The running surface of a guided vehicle's drive wheel has to be 160 mm across and sit permanently on a steel hub, 142 mm across and reaching from z = −28.5 to 28.5. The hub has three grooves, 5 mm wide and 2 mm deep, centred at z = 12, 3 and −6, with knurled and primed lands between them. It carries 2,000 N, pulls or brakes with up to 750 N at 0.84 m/s, turns on the spot and crosses floor joints in halls that are washed; 800 are needed a year.

Polyurethane of Shore A 90 is firm enough for the load. It has to be a polyether grade, because polyester ones break down in time where floors are washed. Braking with 750 N under 2,000 N needs a friction of 0.38, which the tread finds on a dry hall floor but not reliably on a wet one. There the wheel may slide, so the vehicle must keep off washed floors until they are dry. I mould the polyurethane straight onto the hub, so that it fills the grooves and bonds to the primer. The crown is moulded with stock and turned true afterwards, which also removes gate and parting line.

The tread is 9 mm thick and 55 mm wide, which leaves 1 mm of steel at each end. The ribs in the grooves hold it against side forces, while bond and knurl carry the drive. Averaged over the whole bond, 750 N at the floor is only 0.03 MPa, though the contact patch sees more.

Toward each side the running face slopes from 160 to 152 mm over 8 mm, with 15 mm and 3 mm radii, so that no sharp edge scrubs in a turn. About 32 mm stays flat, for 62 N per mm of width.

CAD program (build123d, mm):

```python
"""Tread. Polyurethane, Shore A 90, moulded onto the grooved, knurled and primed hub, then turned true. Origin: its middle."""

from build123d import *

TREAD_D, TREAD_W = 160, 55
SHOULDER_D, SHOULDER_W, SHOULDER_R, CROWN_R = 152, 8, 3, 15
HUB_D, HUB_W = 142, 57
HUB_WEB = 27
KEY_GROOVES, KEY_GROOVE_W, KEY_GROOVE_DEPTH = 3, 5, 2  # the tread locks into them
RIM_T = 12
KEY_GROOVE_D = HUB_D - 2 * KEY_GROOVE_DEPTH
KEY_GROOVE_STARTS = [-HUB_WEB * (k + 0.5) / KEY_GROOVES - KEY_GROOVE_W / 2 for k in range(KEY_GROOVES)]  # lower edges, from the hub's joint face at z = 16.5
HUB_IN_TREAD = HUB_W / 2 - RIM_T


def tread_section(stock=0):
    """With the ribs that fill the hub's grooves; stock is what the lathe takes off the running face."""
    half, radius = TREAD_W / 2, TREAD_D / 2 + stock
    flat = half - SHOULDER_W * (2 * radius - SHOULDER_D) / (TREAD_D - SHOULDER_D)
    with BuildSketch(Plane.XZ) as section:
        Polygon((HUB_D / 2, -half), (SHOULDER_D / 2, -half), (radius, -flat), (radius, flat), (SHOULDER_D / 2, half),
                (HUB_D / 2, half), align=None)
        crown, shoulder = section.vertices().group_by(Axis.X)[-1], section.vertices().group_by(Axis.X)[-2]
        fillet(crown, CROWN_R)
        fillet([v for v in section.vertices() if abs(v.X - shoulder[0].X) < 0.01], SHOULDER_R)
        with Locations(*[(KEY_GROOVE_D / 2, HUB_IN_TREAD + z) for z in KEY_GROOVE_STARTS]):
            Rectangle(KEY_GROOVE_DEPTH + 1, KEY_GROOVE_W, align=Align.MIN)
    return section.sketch


with BuildPart() as tread:
    revolve(tread_section(), Axis.Z)

result = tread.part
```
